The lifting carriage of a mini forklift has two steel side plates. Five identical members join them and stiffen the load guard.

- The side plates' inner faces are 590 mm apart.
- At one height, two of these members lie one behind the other. Fixed parts of the mast end 15 mm ahead of the uprights' rear plane, and the side plates' front edges are 58 mm ahead of it at that height.
- The hardest-worked one holds the middle of the fork bar through a lug. That puts 1.44 kN down and 1.2 kN forward on its mid-span.
- It should be light, since the ram lifts it with every load.
- Outdoor use.
- 600 a year.

Two members must share 43 mm of depth and still clear the fixed mast, so each can be little over 20 mm deep. A 20 x 40 x 2 tube on edge fits and is light for its stiffness.

I check the worst one alone, with its ends free to turn. Downward it sees 1.44 kN × 590 / 4 = 212 N m, or about 105 MPa. Forward it sees 177 N m on the thin way of the section, about 130 MPa. The sum of 235 MPa calls for S355 rather than mild steel.

Both ends are sawn square at 590 mm, so that they butt on the side plates and set the carriage's width when welded. There are no holes, and one length serves all five places.

CAD program (CadQuery, mm):

```python
"""Light rail."""

import cadquery as cq

SIDE_Y = 295
RAIL_LENGTH = 2 * SIDE_Y
LIGHT_RAIL = (20, 40, 2)


def tube(size, length):
    """A cold-formed tube: its outside corners have twice the wall as radius."""
    w, h, wall = size
    outside = cq.Workplane("XY").rect(w, h).extrude(length).edges("|Z").fillet(2 * wall)
    inside = (
        cq.Workplane("XY")
        .rect(w - 2 * wall, h - 2 * wall)
        .extrude(length)
        .edges("|Z")
        .fillet(wall)
    )
    return outside.cut(inside)


result = tube(LIGHT_RAIL, RAIL_LENGTH)
```
